Four small brackets are to tie the cart's thin plastic tub to the aluminium rim above it. Work in the cross-section, with x from the cart's middle and z from the ground.

The rim is a 30 x 30 profile: x = 345 to 375, z = 750 to 780. An M6 slot nut sits in its inner face at z = 765, and the screw comes from inside with an 18 mm washer. The tub's wall is 2.9 mm ABS. Its outer face passes x = 375 at z = 750 and leans in by 0.16 mm for each mm down. The tub must be gluable to the bracket.

A picker leaning on the flank puts 50 N sideways on each bracket. Sun makes the tub grow by over a millimetre between brackets. Forty a year.

The bracket has to start inside the rim, duck under it and end flat on a leaning wall. That odd section costs nothing extra when it is printed in PA12 powder, and 40 a year would never pay for a mould.

An upright 5 mm thick lies on the rim's inner face. It passes at least 3 mm below the rim and runs into a pad 45 mm high, which has the wall's lean and leaves 0.1 mm for glue. All of it is 30 mm wide.

A 50 N push at the pad's middle bends the upright just below the washer: 50 N x 44 mm = 2.2 N m, or 18 MPa, which PA12 bears. The hollow corner under the rim is rounded to 3 mm.

The screw passes a slot of 11 x 9 mm, longer along the cart. It gives 2.5 mm each way for setting, and for the tub's growth. For that the screw is tightened only lightly, with thread locker: pulled up hard, it would clamp the bracket to the rim, and the tub would bow instead of sliding.

CAD program (FreeCAD, mm):

```python
"""Tub lug. Its pad is bonded inside the tub's upper band; its upright is screwed to the inner face of the rim, through a slot."""

import math
import FreeCAD as App
import Part
from FreeCAD import Vector

ROOMY = {6: 9}  # holes in which plastic sheet can be set, and can grow in the sun
RAIL = 30
DECK_W = 750
RIM_Z = 750  # underside of the lowest frame
TUB_WALL = 2.9
TUB_LEAN = 0.16  # of the upper side band
LUG_W = 30
LUG_T = 5
LUG_PAD = (690, 735)
GLUE = 0.1


def wall(z):
    return DECK_W / 2 - TUB_LEAN * (RIM_Z - z) - (TUB_WALL + GLUE) * math.hypot(1, TUB_LEAN)


(low, high), face = LUG_PAD, DECK_W / 2 - RAIL

# corners (x, z) or (x, z, radius)
corners = [
    (face, RIM_Z + RAIL),
    (face, RIM_Z - LUG_T, 3),
    (wall(high), high),
    (wall(low), low),
    (wall(low) - LUG_T, low),
    (face - LUG_T, high, 10),
    (face - LUG_T, RIM_Z + RAIL),
]
points = [Vector(c[0], -LUG_W / 2, c[1]) for c in corners]
lug = Part.Face(Part.makePolygon(points + points[:1])).extrude(Vector(0, LUG_W, 0))
for x, z, *r in corners:
    if r:
        corner = Vector(x, 0, z)
        lug = lug.makeFillet(r[0], [e for e in lug.Edges if e.CenterOfMass.distanceToPoint(corner) < 0.01])

radius = ROOMY[6] / 2
half = 1  # from the slot's middle to the centre of each end
mid = RIM_Z + RAIL / 2
a = Vector(face, -half, mid - radius)
b = Vector(face, half, mid - radius)
c = Vector(face, half, mid + radius)
d = Vector(face, -half, mid + radius)
slot = Part.Wire([
    Part.LineSegment(a, b).toShape(),
    Part.Arc(b, Vector(face, half + radius, mid), c).toShape(),
    Part.LineSegment(c, d).toShape(),
    Part.Arc(d, Vector(face, -half - radius, mid), a).toShape(),
])
lug = lug.cut(Part.Face(slot).extrude(Vector(-LUG_T, 0, 0)))

result = lug
Part.show(result)
```
